A router's tool plate slides up and down in front of its carriage, and near each end of the travel this part, fixed to the plate's right edge, must press the roller of a limit switch on the carriage. Measured from the plate's front face, the free roller's crown is 36.8 mm back, the switch opens when it is pushed 3 mm further, give or take 1, it may go 2 mm beyond the nominal point, and the carriage itself starts at 43 mm; the roller, 4.8 mm in diameter, lies 1.6 to 4.8 mm outside the edge. The edge has two M3 threads 6.5 mm behind the front face, 7 and 13 mm from the point where the roller is to be met; 240 are needed a year.

The reach is the size that counts. At 41.3 mm from the front face the dog pushes the roller by 4.5 mm: 3 mm to the nominal trip, and 1.5 mm more. A switch that opens 1 mm late still opens, and 0.5 mm of its travel is left. The tip passes the carriage with 1.7 mm to spare.

The leading corner is cut off by 4 x 4 mm, so the roller climbs instead of being struck square. The dog is 25 mm long, and the straight stretch behind the ramp keeps the switch open as the plate runs on.

A thickness of 5 mm covers the whole width of the roller. The force is only a switch spring's, so a flat piece of 6061-T6 bar is enough, milled to outline with two 3.4 mm holes, then tumbled and anodised.

The model, in build123d:

```python
"""Z dog. Reaches back from the tool plate's edge to a Z switch; z = 0 is the end that meets the roller."""

from functools import cache
from build123d import *

RIGHT = (1, 0, 0)
UP = (0, 0, 1)
CLEAR = {2: 2.4, 2.5: 2.9, 3: 3.4, 4: 4.5, 5: 5.5, 6: 6.6, 8: 9}
STACK = 30  # rail seat to block face; the ball screw lies halfway
UPRIGHT_FRONT = 119
BEAM_T = 14
BEAM_Y = UPRIGHT_FRONT - BEAM_T
PLATE_T = 13
CARRIAGE_BACK = BEAM_Y - STACK
CARRIAGE_FACE = CARRIAGE_BACK - PLATE_T
TOOL_BACK = CARRIAGE_FACE - STACK
TOOL_FACE = TOOL_BACK - PLATE_T
SWITCH_BACK = -4.5
ROLLER_AT = (22.5, 12.3)
ROLLER_R = 2.4
PRETRAVEL, OVERTRAVEL = 3, 1.5  # at the roller: the switch opens after the first, give or take 1, and its dog lifts it on by the second
SWITCH_STANDOFF = ROLLER_AT[1] + ROLLER_R - PRETRAVEL - OVERTRAVEL
Z_SWITCH_Y = CARRIAGE_BACK + SWITCH_BACK
Z_DOG_L = 25
Z_DOG_T = 5
Z_DOG_RAMP = 4
Z_DOG_SCREWS = (7, 13)


def at(origin, z=UP, x=None):
    return Location(Plane(origin, x_dir=x, z_dir=z))


def on(way, level, points):
    """Places on the face that looks along way and lies at level; points give the other two coordinates."""
    k = [abs(w) for w in way].index(1)
    return [at((*p[:k], level, *p[k:]), way) for p in points]


@cache
def turned(*outline):
    """A solid of revolution about z from (radius, z) corners."""
    with BuildPart() as part:
        with BuildSketch(Plane.XZ):
            with BuildLine():
                Polyline(*outline, close=True)
            make_face()
        revolve(axis=Axis.Z)
    return part.part


def holes(places, *steps, lead_in=0):
    """Stepped holes, (diameter, depth) from the mouth inward."""
    outline, top = [(0, 0)], lead_in
    if lead_in:
        outline.append((steps[0][0] / 2 + lead_in, 0))
    for d, depth in steps:
        outline += [(d / 2, -top), (d / 2, -depth)]
        top = depth
    with Locations(*places):
        add(turned(*outline, (0, -top)), mode=Mode.SUBTRACT)


reach = Z_SWITCH_Y - SWITCH_STANDOFF - TOOL_FACE
with BuildPart() as part:
    with BuildSketch(Plane.YZ):
        Polygon((0, -Z_DOG_L), (reach, -Z_DOG_L), (reach, -Z_DOG_RAMP), (reach - Z_DOG_RAMP, 0), (0, 0), align=None)
    extrude(amount=Z_DOG_T / 2, both=True)
    holes(on(RIGHT, Z_DOG_T / 2, [(PLATE_T / 2, -d) for d in Z_DOG_SCREWS]), (CLEAR[3], Z_DOG_T))

result = part.part
```
